- Lets staff see the valves and wiring inside a carton gripper, and keeps cardboard dust out.
- It slides down into the open front before the gripper's lid goes on, and must lift out again without tools.
- Datum: the front's centre line. The side walls' inner faces are 45 mm either side of it. Their front lips cover the outer 10 mm, with an inside bend radius of 2 mm.
- Lips and inner frame leave a slot 3.5 mm from front to back.
- The ledge below and the lid above are 119 mm apart.
- Temperature 5 to 40 °C; no load but a push of the hand.
- Quantity: 300 a year.

Lips, ledge and lid hold the pane on all sides, so it needs no holes, screws or glue. It is a plain rectangle, 3 mm thick in the 3.5 mm slot.

Its width follows from the bend in the walls. A pane of the full 90 mm would ride up on the 2 mm inside radius, so it is 86 mm wide and lies flat against the lips. They still cover 8 mm a side, and 6 if the pane slips fully across.

Its height is 118.6 mm. Acrylic grows about 0.07 mm per metre and kelvin, or 0.17 mm here over 20 K, so the 0.4 mm of play is never used up.

Clear acrylic does not splinter over the goods as glass would. A laser cuts the outline, with 1 mm corners, in one pass.

The model, in FreeCAD:

```python
"""Gripper window."""

import FreeCAD as App
import Part
from FreeCAD import Vector

GRIPPER_BOX = 94
GRIPPER_HIGH = 124
LID_LIP = 5
SIDE_THICK = 2
PANEL_THICK = 3
STEP_X = GRIPPER_BOX / 2 - SIDE_THICK

wide = 2 * (STEP_X - SIDE_THICK)
deep = GRIPPER_HIGH - LID_LIP - 0.4

window = Part.makeBox(wide, deep, PANEL_THICK, Vector(-wide / 2, -GRIPPER_HIGH, 0))
upright = [e for e in window.Edges if e.BoundBox.ZLength > PANEL_THICK / 2]
window = window.makeFillet(1, upright)

result = window
Part.show(result)
```
